A line-marking robot's 3 kg spray tool slides up and down on this part, which itself swings back when the tool meets a hump. x is from the tool's middle, y rearward from the drive axle, z from the ground.

- Bay: side walls at x = ±93; front wall at y = -85. The side walls may be 4 mm out of place, sideways.
- Swing: 10 mm pins at y = -69, z = 455, one per side; the part itself stops the swing at 35°.
- At rest it leans on two 20 mm buffers at x = ±72, z = 214, whose faces are at y = -52.
- The tool slides on the rear face, y = -50, held by M5 screws at x = ±56, z = 212 and 362. It moves 64 down and 32 up from the setting given here, in 8 mm steps, locked by a 5 mm pin at x = -42, z = 438 in that setting.
- Tool nuts up to 11 mm across stick out forward at x = 0, z = 290 to 400.
- Pump screws at x = 0 and 72, z = 312 and 370, must be reachable from behind.
- Wet paint.

Sliding would soon wear a coating through, so the part is bare 304 sheet, 2 mm, laser cut, folded, tumbled and passivated. It is 178 mm wide, which leaves 4 mm to each wall for the bay's error.

Side lips, 32 mm deep at the pivots, stiffen the face and carry 10.3 mm holes for the pins. Their top edges are cut at a slant, so that at 35° they lie flat on the front wall and end the swing. A bottom lip of 18 mm stiffens the edge under the lower guide screws.

Thirteen 5.2 mm holes, 8 mm apart, take the locking pin. Four 6.4 mm holes take press-in M5 nuts. A 14 mm slot lets the tool's nuts travel and also bares the pump's middle screws; two 12 mm holes reach the outer ones.

The part in FreeCAD (millimetres):

```python
"""Tool track. Hangs on two pivots, and its weight lays it on the buffers; a hump or a peg swings it back and up, with the whole tool."""

import math
import FreeCAD as App
import Part
from FreeCAD import Vector


def sin(angle):
    return math.sin(math.radians(angle))


def cos(angle):
    return math.cos(math.radians(angle))


SIDES = (1, -1)  # left, right
THIN = 2
CLINCH = {3: (4.2, 6.3, 1.5), 4: (5.4, 7.9, 2), 5: (6.4, 8.7, 2), 6: (8.7, 11, 4)}  # self-clinching nuts: shank, body, height
MAIN_D = 32
HOOP_X = 216
BAY_HALF = HOOP_X - MAIN_D / 2
PARTITION_X = 12
BAY_Y = -85
WING_LOW = 290
PUMP_X = 141
PUMP_Z = 290
PUMP_FEET = [(x, z) for x in (-36, 36) for z in (22, 80)]
TOOL_X, TOOL_Y = (PARTITION_X + BAY_HALF - THIN) / 2, -50
TRACK_GAP = 4  # to each wall: the right pivot locates the track, and on the left it floats, so the welded bay may be 4 out either way
TRACK_HALF, TRACK_LOW, TRACK_TOP, TRACK_LIP, TRACK_HEEL, TRACK_SILL, TRACK_EAR = TOOL_X - PARTITION_X - TRACK_GAP, 192, 480, 32, 20, 18, 8
PIVOT_Y, PIVOT_Z, TOOL_SWING = -69, 455, 35  # at full swing the tool clears the ground by over 140, even in its lowest setting
PIVOT_HOLE = 10.3
TOOL_RANGE = (-64, 32)
SLOT_X, TOOL_GUIDES, KEY_HOLE = 56, (212, 362), 12
INDEX_X, INDEX_Z, INDEX_STEP, INDEX_HOLE = -42, 438, 8, 5.2
NOZZLE_GUIDES = (290, 400)
BEND = 2 * THIN  # outer radius of the folds; the inner radius is THIN
INSET = 5  # of the flanges, at the lower corners


def outline(points):
    """A face through 3D points."""
    return Part.Face(Part.makePolygon(points + points[:1]))


def holes(spots, d):
    """Holes through the face of the track, at (x, z)."""
    return [Part.makeCylinder(d / 2, THIN + 0.2, Vector(x, TOOL_Y + 0.1, z), Vector(0, -1, 0)) for x, z in spots]


def slot(x, low, high, w):
    """An upright slot through the face of the track, from centre height low to high."""
    y, r = TOOL_Y + 0.1, w / 2
    wire = Part.Wire([
        Part.LineSegment(Vector(x + r, y, low), Vector(x + r, y, high)).toShape(),
        Part.Arc(Vector(x + r, y, high), Vector(x, y, high + r), Vector(x - r, y, high)).toShape(),
        Part.LineSegment(Vector(x - r, y, high), Vector(x - r, y, low)).toShape(),
        Part.Arc(Vector(x - r, y, low), Vector(x, y, low - r), Vector(x + r, y, low)).toShape(),
    ])
    return Part.Face(wire).extrude(Vector(0, -THIN - 0.2, 0))


def ear(z):
    """A point of the slanted top edge of the track's lips, which lies on the bay's wall at full swing."""
    return (PIVOT_Y + ((z - PIVOT_Z) * sin(TOOL_SWING) - PIVOT_Y + BAY_Y) / cos(TOOL_SWING), z)


front = TOOL_Y - TRACK_LIP
edge = [ear(TRACK_TOP), ear(TRACK_TOP - TRACK_EAR), (front, PIVOT_Z), (front, WING_LOW), (TOOL_Y - TRACK_HEEL, TRACK_LOW + INSET)]
flat_half, flat_low = TRACK_HALF - BEND, TRACK_LOW + BEND
fold_y = TOOL_Y - BEND

track = Part.makeBox(2 * flat_half, THIN, TRACK_TOP - flat_low, Vector(-flat_half, TOOL_Y - THIN, flat_low))
flanges, cuts = [], []

for side in SIDES:
    x, low = side * flat_half, TRACK_LOW + INSET
    section = outline([Vector(x, TOOL_Y, low), Vector(x, TOOL_Y, TRACK_TOP), Vector(x, TOOL_Y - THIN, TRACK_TOP), Vector(x, TOOL_Y - THIN, low)])
    flanges.append(section.revolve(Vector(x, fold_y, 0), Vector(0, 0, -side), 90))
    lip = outline([Vector(side * TRACK_HALF, y, z) for y, z in [(fold_y, TRACK_TOP), *edge, (fold_y, low)]])
    flanges.append(lip.extrude(Vector(-side * THIN, 0, 0)))
    cuts.append(Part.makeCylinder(PIVOT_HOLE / 2, THIN + 0.2, Vector(side * (TRACK_HALF + 0.1), PIVOT_Y, PIVOT_Z), Vector(-side, 0, 0)))

# stiffens the edge under the lower guide screws
half = TRACK_HALF - INSET
section = outline([Vector(-half, TOOL_Y, flat_low), Vector(half, TOOL_Y, flat_low), Vector(half, TOOL_Y - THIN, flat_low), Vector(-half, TOOL_Y - THIN, flat_low)])
flanges.append(section.revolve(Vector(0, fold_y, flat_low), Vector(-1, 0, 0), 90))
sill = Part.makeBox(2 * half, TRACK_SILL - BEND, THIN, Vector(-half, TOOL_Y - TRACK_SILL, TRACK_LOW))
corners = [e for e in sill.Edges
           if abs(e.CenterOfMass.z - TRACK_LOW - THIN / 2) < 0.01 and abs(e.CenterOfMass.y - TOOL_Y + TRACK_SILL) < 0.01]
flanges.append(sill.makeFillet(THIN, corners))

track = track.multiFuse(flanges).removeSplitter()

cuts += holes([(side * SLOT_X, z) for side in SIDES for z in TOOL_GUIDES], CLINCH[5][0])
cuts += holes([(INDEX_X, INDEX_Z + lift) for lift in range(TOOL_RANGE[0], TOOL_RANGE[1] + 1, INDEX_STEP)], INDEX_HOLE)
cuts += holes([(PUMP_X + x - TOOL_X, PUMP_Z + z) for x, z in PUMP_FEET if x > 0], KEY_HOLE)  # to the pump's outer screws; the slot bares the inner ones
cuts.append(slot(0, NOZZLE_GUIDES[0] + TOOL_RANGE[0], NOZZLE_GUIDES[1] + TOOL_RANGE[1], 14))  # the tool's nuts run here

result = track.cut(cuts)
Part.show(result)
```
